Adapter between a scanning sonar and the plastic deck of an underwater vehicle. Datum: the sonar's axis, x to port, y aft, mm.
- Sonar: 0.43 kg, base 68 diameter, widest 71. Three M3 threads, 7 deep, open downward at (13, 22.5), (−26, 0) and (13, −22.5).
- Deck: flat, 94 wide. M4 threads at (±36, −29) and (±36, 58), reached from above with the sonar in place.
- The adapter must lie flat on the deck.
- The sonar's lead goes down at (26, 0), with a plug 13.9 across its corners.
- Fresh and sea water to 200 m; small loads only.
- 40 a year.

The sonar's threads open downward and the deck's upward, so a flat plate between them is enough. The sonar is screwed to it first, and then both go onto the deck.

I cut it from 3 mm 5052 sheet, which stands sea water well. The laser cuts the outline, the four M4 clearance holes and a 14 mm hole for the plug.

The three sonar screws enter from below, where nothing may stand proud. Their holes are countersunk to 6.8 mm on the underside, and 3 mm of sheet takes the whole M3 head. An 8 mm screw then reaches 5 mm into the sonar, short of the thread's end.

The outline is 86 x 103 mm, which leaves 7 to 8 mm of metal between the M4 hole centres and the edges. The corners are rounded to 8 mm, so they do not catch the tether.

The part in build123d (millimetres):

```python
"""Sonar plate."""

import math
from collections import namedtuple
from build123d import *

BASE = (Align.CENTER, Align.CENTER, Align.MIN)
UP = (0, 0, 1)
SIDES = (-1, 1)
CLEAR = {1.6: 1.8, 2: 2.4, 2.5: 2.9, 3: 3.4, 4: 4.5, 5: 5.5, 6: 6.6, 8: 9}
Drilled = namedtuple("Drilled", "at along d depth tap tap_depth sink reamed", defaults=(0, 0, 0, False))


def polar(radius, angle):
    return radius * math.cos(math.radians(angle)), radius * math.sin(math.radians(angle))


def circle(radius, count, start=0):
    return [polar(radius, start + k * 360 / count) for k in range(count)]


def at(origin, z=UP, x=None):
    return Plane(origin, x_dir=x, z_dir=z).location


SONAR_PLATE_T = 3
SONAR_LEAD = (26, 0)
PLUG_WAY = 14
SONAR_SCREWS = circle(26, 3, 60)
SONAR_PLATE_SCREWS = [(i * 36, y) for i in SIDES for y in (-29, 58)]
SONAR_PLATE_HOLES = [Drilled((x, y, 0), UP, CLEAR[3], SONAR_PLATE_T, sink=6.8) for x, y in SONAR_SCREWS]


def rounded(*rim):
    """A polygon from corners (x, y) or (x, y, radius)."""
    with BuildSketch() as shape:
        with BuildLine():
            Polyline(*[c[:2] for c in rim], close=True)
        make_face()
        for x, y, radius in (c for c in rim if len(c) == 3):
            fillet(shape.vertices().sort_by_distance((x, y))[0], radius)
    return shape.sketch


def drill(holes):
    """Drills, taps and countersinks the part that is being built."""
    for size in dict.fromkeys(h[2:] for h in holes):
        d, depth, tap, tap_depth, sink, _ = size
        with Locations(*[at(h.at, h.along) * Pos(0, 0, -0.2) for h in holes if h[2:] == size]):
            Cylinder(d / 2, depth + 0.2, align=BASE, mode=Mode.SUBTRACT)
            if tap:
                Cylinder(tap / 2, tap_depth + 0.2, align=BASE, mode=Mode.SUBTRACT)
            if sink:
                Cone(sink / 2 + 0.2, 0, sink / 2 + 0.2, align=BASE, mode=Mode.SUBTRACT)


def sonar_plate_outline():
    with BuildSketch() as outline:
        add(rounded((-43, -37, 8), (43, -37, 8), (43, 66, 8), (-43, 66, 8)))
        with Locations(*SONAR_PLATE_SCREWS):
            Circle(CLEAR[4] / 2, mode=Mode.SUBTRACT)
        with Locations(SONAR_LEAD):
            Circle(PLUG_WAY / 2, mode=Mode.SUBTRACT)
    return outline.sketch


with BuildPart() as plate:
    extrude(sonar_plate_outline(), SONAR_PLATE_T, UP)
    drill(SONAR_PLATE_HOLES)

result = plate.part
```
